A full 20 lb propane cylinder, 17 kg, stands on this part inside a fire table. The cylinder has a foot ring 190 to 203 mm across and 30 mm high, with a rounded shoulder above it. Below the part is a welded frame: two side rails with outer faces 546 mm apart and 30 mm high, and two cross bars, each 10 mm wide, centred 125 mm to either side of the middle. The frame's top is 56 mm above the floor. A screw through one bar pushes the foot ring sideways to clamp it, and leaked gas and rain must be able to run off. Yearly number: 20,000.

Standing the foot ring on a flat plate would leave only friction to locate the cylinder. I let the ring drop through a 208 mm hole, so the shoulder rests on the hole's edge. That clears the largest ring by 5 mm, traps it on all sides, and gives the clamping screw the far edge to push against. The ring hangs 28 mm below the 2 mm plate, well off the floor.

The plate is 260 mm wide, flush with the cross bars; gas and water run off its long edges. Between hole and bar there are only 16 mm at the narrowest, so the weight passes into the bars with little bending.

At both ends a lip turns down 24 mm over the outside of the rails. The lips place the plate for welding and stiffen its ends. A progressive die pierces the hole and bends both lips from DC01 sheet; the plate is powder coated with the frame.

The model, in FreeCAD:

```python
"""Cylinder plate."""

import FreeCAD as App
import Part
from FreeCAD import Vector

RAIL_X = 268
RAIL_W = 10
SEAT_W = 260
SEAT_LIP = 24
SEAT_D, SEAT_T = 208, 2  # takes the weight of a 20 lb cylinder, and foot rings of 7.5 to 8 inches

lip = RAIL_X + RAIL_W / 2 + SEAT_T / 2


def rounded_block(width, top, radius):
    """Block from the foot of the lips up to top, its two long top edges rounded."""
    block = Part.makeBox(width, SEAT_W, top + SEAT_LIP, Vector(-width / 2, -SEAT_W / 2, -SEAT_LIP))
    edges = [
        e
        for e in block.Edges
        if all(abs(v.Z - top) < 1e-6 for v in e.Vertexes)
        and abs(e.Vertexes[0].X - e.Vertexes[1].X) < 1e-6
    ]
    return block.makeFillet(radius, edges)


# Sheet bent along a middle line at an inside radius of SEAT_T
inside = rounded_block(2 * lip - SEAT_T, 0, SEAT_T)
plate = rounded_block(2 * lip + SEAT_T, SEAT_T, 2 * SEAT_T).cut(inside)
plate = plate.cut(Part.makeCylinder(SEAT_D / 2, 3 * SEAT_T, Vector(0, 0, -SEAT_T)))

result = plate
Part.show(result)
```
